Design the fairing that closes the outer end of a drone's arm and carries its position light.

Datum: the rotor axis at mid-height, x pointing outward. Two flat plates, square to that axis, have 44 mm between them. Two round posts of 10 mm join them at x = 0, y = ±54. The plates end at x = 36, where they are about 48 mm wide. Motor screw heads reach 26 mm from the axis and stand 4 mm into the gap from each plate.

The light faces outward, centred on y = 0 at mid-height. It is a 36 mm round board under a 42 mm cover, held by two 2.9 mm tapping screws at y = ±13. The board's back needs 1.5 mm of air. Two leads of 1.6 mm reach it 10 mm above centre.

Only air, vibration and the light's few grams load it. Ash and drizzle. 160 a year.

The fairing carries almost nothing, so I let it hang on the two posts and need no fasteners for it. Its rings are bored 10.4 mm for the 10 mm posts, and its height of 43.6 mm leaves 0.2 mm to each plate.

Rings, screw bosses and a thin bent wall in one piece suit nylon powder printing, and 160 a year would not repay a mould. The front wall is 1.6 mm thick and the sloping sides about 2 mm.

The flat front stands at x = 34, 2 mm behind the plates' edge, and is 46 mm wide to take the 42 mm cover. Two 7 mm bosses reach 8 mm back from it for screw length, and stand 1.5 mm proud to give the board its air. They are bored 2.3 mm for the tapping screws. A 10 mm hole, 10 mm above centre, passes the leads with room to spare.

CAD program (FreeCAD, mm):

```python
"""Nose."""

import FreeCAD as App
import Part
from FreeCAD import Vector

PILOT = {2.9: 2.3, 3.5: 2.8}  # for tapping screws in nylon
LIGHT_LEAD_Z = 10
TIP_H = 52
SEAT_T = 4
SEAT_NOSE_W = 46
POST_Y, POST_D, POST_L = 54, 10, TIP_H - 2 * SEAT_T
NOSE_WALL, NOSE_FACE, NOSE_T = 1.6, 34, 8
LIGHT_SCREW = 13
LIGHT_GAP = 1.5
X = Vector(1, 0, 0)
Z = Vector(0, 0, 1)


def rod(at, way, length, d):
    return Part.makeCylinder(d / 2, length, Vector(*at), way)


POSTS = [(0, -POST_Y), (0, POST_Y)]
LIGHT_SCREWS = [(-LIGHT_SCREW, 0), (LIGHT_SCREW, 0)]


def make_nose():
    """A fairing that hangs on the two posts and carries the light."""
    side, w = SEAT_NOSE_W / 2, NOSE_WALL
    half = POST_L / 2 - 0.2
    outline = [(3, POST_Y + 4), (NOSE_FACE, side), (NOSE_FACE, -side), (3, -POST_Y - 4), (3 - w, -POST_Y - 4 + w), (NOSE_FACE - w, -side + w / 2),
               (NOSE_FACE - w, side - w / 2), (3 - w, POST_Y + 4 - w)]
    points = [Vector(x, y, -half) for x, y in outline]
    wall = Part.Face(Part.makePolygon(points + points[:1])).extrude(Z * (2 * half))

    added = [rod((x, y, -half), Z, 2 * half, POST_D + 0.4 + 2 * w) for x, y in POSTS]
    bores = [rod((x, y, -half), Z, 2 * half, POST_D + 0.4) for x, y in POSTS]
    for y, _ in LIGHT_SCREWS:
        added.append(rod((NOSE_FACE - NOSE_T, y, 0), X, NOSE_T + LIGHT_GAP, 7))
        bores.append(rod((NOSE_FACE - NOSE_T, y, 0), X, NOSE_T + LIGHT_GAP, PILOT[2.9]))
    bores.append(rod((NOSE_FACE, 0, LIGHT_LEAD_Z), -X, NOSE_T, 10))

    part = wall.multiFuse(added).removeSplitter()
    for bore in bores:
        part = part.cut(bore)
    return part


result = make_nose()
Part.show(result)
```
